Charging current of 98 A has to pass from a cable lug to a copper pad on the underside of a mobile robot, through a plastic block that would creep if it were clamped in the joint. The block is 14 mm thick here, with a 16 mm hole; the pad closes the hole from below, and the lug, with a round end 17 mm across, lies on top. An M8 screw comes up through the pad and clamps the stack. This part bridges the block, and also keeps the pad from dropping out of it. There is 18 mm of room round the screw's axis above the block, and 800 are needed a year.

The clamping force must run through metal only, or the joint will loosen as the plastic creeps. So the ferrule stands on the pad and carries the lug: the screw clamps copper to copper.

It is turned from copper bar and silver plated, which keeps both end faces conducting. The shank is 15.8 mm across, an easy fit in the 16 mm hole, and 14.2 mm long, 0.2 mm more than the block's thickness. With a 9 mm bore for the screw it has 132 mm² of copper, so 98 A is only 0.7 A/mm².

A shank of just 14 mm has no length to spare: a block slightly over 14 mm, or grown with heat, is clamped between flange and pad, and the joint can loosen as it creeps. So the shank's 14.2 mm has a tolerance of +0.1/0 mm, and the block's designer is asked to hold its thickness here to 14 ± 0.1 mm. That leaves at least 0.1 mm, and the plastic grows by about 0.06 mm when it warms by 40 °C. The pad, sunk by 0.5 mm, then hangs 0.2 to 0.3 mm lower and still lies inside the block.

A flange 22 mm across and 3 mm thick rests over the hole's edge. It keeps the pad in the block, and gives the lug's whole round end a seat. A 0.5 mm chamfer at the other end eases it into the hole.

The part in build123d (millimetres):

```python
"""Contact ferrule. It stands on the pad and carries the lug, so that the screw clamps copper to copper; its flange only keeps the pad in the block.
Drawn upside down: the flange's face that rests on the block lies on z = 0, and the shank points up, toward the pad."""

from build123d import *

CLEAR = {3: 3.4, 4: 4.5, 5: 5.5, 6: 6.6, 8: 9.0, 10: 10.5}
LEAD_IN = 0.5
SKIN_Z = 26
PLATE = 5
BASE_TOP = SKIN_Z + PLATE
CASTER_RAISE = 2
CLEARANCE = 6  # under the dock block, with the robot leaning on its rear casters
DOCK_Z = CLEARANCE + 1.25 * CASTER_RAISE
DOCK_T = BASE_TOP - DOCK_Z
CONTACT_T = 8
CONTACT_SUNK = 0.5  # the bevelled block meets what lies on the floor; the dock's sprung contacts rise to the pads
CONTACT_SEAT = CONTACT_SUNK + CONTACT_T
FERRULE_HOLE, FERRULE_PLAY, FERRULE_FLANGE, FERRULE_FLANGE_T = 16, 0.2, 22, 3
FERRULE_SPARE = 0.2  # the shank is longer than the block is thick, so that the block is never clamped; tolerance +0.1/0


def section(*points):
    """Half the section of a round piece, as radius and height."""
    return Face(Wire.make_polygon([(r, 0, z) for r, z in points]))


bore, shank, flange, tip = CLEAR[8] / 2, (FERRULE_HOLE - FERRULE_PLAY) / 2, FERRULE_FLANGE / 2, DOCK_T - CONTACT_SEAT + FERRULE_SPARE
with BuildPart() as ferrule:
    revolve(section((bore, -FERRULE_FLANGE_T), (flange, -FERRULE_FLANGE_T), (flange, 0), (shank, 0), (shank, tip - LEAD_IN), (shank - LEAD_IN, tip), (bore, tip)), Axis.Z)

result = ferrule.part
```
